On top of a robot's forearm, tools plug into this block for signals and compressed air. It lies on a flat machined pad, which has a window 19.8 mm long in x and 33 mm wide for the socket's back and the hose nipples; the datum is the middle of that window, level with the pad, x forward. A 9-way D-sub socket comes up from below at y -10. Its flange is 30.8 x 12.5 mm and 0.8 mm thick, with holes 25 mm apart, and its 16.3 x 7.9 mm shell stands 6 mm above the flange. Four 4 mm hoses end in barbed nipples with M5 threads 3 mm long, which enter from below, and tools or dust plugs with the same threads enter from above. Plugs are pushed in and pulled out by hand in a bar, where hands are wet. The customer takes 1,000 arms a year, with one block each.

Each air port needs 3 mm of thread from both sides, so 6.5 mm is about as thin as the block can be. That also brings the D-sub shell level with the top, within 0.3 mm. I mill it from 7075 flat bar, whose strength suits short M5 threads that are used often, and anodise it black against wet hands.

The body is 36 mm square. The four ports sit on a 10 mm square, tapped right through, so one hole serves nipple and tool. The socket drops into a recess 0.7 mm deep in the underside and is trapped against the pad.

Four M2.5 screws hold the block. Two pass through the socket's own flange holes, to clamp the socket too. In a recess just as deep as the flange is thick, 0.8 mm, they might leave it loose; at 0.7 mm the flange stands 0.1 mm proud and is nipped. Their heads are sunk 3 mm, out of the way of plugs. A thin ear, 2 mm thick, extends 6 mm forward.

Sharp edges and square corners would cut wet fingers. So the body's two front corners, above and beside the ear, and the ear's own front corner at y 13 have the 3 mm radius of the rear ones, and the outer top edges of body and ear have a 0.5 mm chamfer. On the ear it ends 2 mm in front of the body, so that its cutter clears the wall; the short edges left there are broken by hand, and all other edges are deburred.

CAD program (OpenSCAD, mm):

```openscad
// Service block.

$fn = 96;
eps = 0.01;

clear = 2.9;  // clearance hole of an M2.5 screw

block_size = [36, 36, 6.5];
block_r = 3;
block_ear = [6, 31, 2];
block_edge = 0.5;  // chamfer of the outer top edges
block_edge_end = 2;  // on the ear it ends so far in front of the body
ear_corner_r = 1.6;
d_sub_flange = [30.8, 12.5, 0.8];
nip = 0.1;  // the socket's flange stands proud of its recess, so that the screws clamp it
d_sub_shell = [16.3, 7.9];
d_sub_screws = 25;
port_d = 5;
port_pitch = 10;
ports_y = 6;
tool_socket = [0, -10];
block_screws = [
    for (x = [-1, 1] * d_sub_screws / 2) tool_socket + [x, 0],
    for (x = [-1, 1] * (d_sub_screws + 2) / 2) [x, 6]
];
sink_d = 5;
sink_floor = 3.5;

face = block_size[0] / 2;  // the body's front
flank = -block_size[1] / 2;  // the side that the ear is flush with

module rounded(length, width, r) {
    offset(r = r) square([length - 2 * r, width - 2 * r], center = true);
}

// A rounded plate with a chamfer around its top
module plate(length, width, height, r, edge) {
    hull() {
        linear_extrude(height - edge) rounded(length, width, r);
        linear_extrude(height) rounded(length - 2 * edge, width - 2 * edge, r - edge);
    }
}

module ear() {
    // the ear's tip, with its chamfer
    translate([face, flank + block_ear[1] / 2, 0])
        plate(2 * block_ear[0], block_ear[1], block_ear[2], block_r, block_edge);

    // the ear's root, with the cutter's radius in the corner beside it
    linear_extrude(block_ear[2]) {
        translate([0, flank]) square([face + block_edge_end, block_ear[1]]);
        translate([face, flank + block_ear[1]])
            difference() {
                translate([-1, -1]) square(ear_corner_r + 1);
                translate([ear_corner_r, ear_corner_r]) circle(ear_corner_r);
            }
    }
}

module socket_cuts() {
    translate(tool_socket) {
        // socket flange recess
        translate([0, 0, -eps])
            linear_extrude(d_sub_flange[2] - nip + eps)
                rounded(d_sub_flange[0] + 0.4, d_sub_flange[1] + 0.4, 1.6);
        // socket window
        translate([0, 0, -eps])
            linear_extrude(block_size[2] + 2 * eps)
                rounded(d_sub_shell[0] + 2, d_sub_shell[1] + 2, 2.1);
    }
}

module air_ports() {
    for (x = [-1, 1] * port_pitch / 2, y = [-1, 1] * port_pitch / 2)
        translate([x, ports_y + y, -eps])
            cylinder(d = port_d, h = block_size[2] + 2 * eps);
}

module screw_holes() {
    for (at = block_screws)
        translate(at) {
            translate([0, 0, -eps]) cylinder(d = clear, h = block_size[2] + 2 * eps);
            // counterbores
            translate([0, 0, sink_floor])
                cylinder(d = sink_d, h = block_size[2] - sink_floor + eps);
        }
}

difference() {
    union() {
        ear();
        // the body
        plate(block_size[0], block_size[1], block_size[2], block_r, block_edge);
    }
    socket_cuts();
    air_ports();
    screw_holes();
}
```
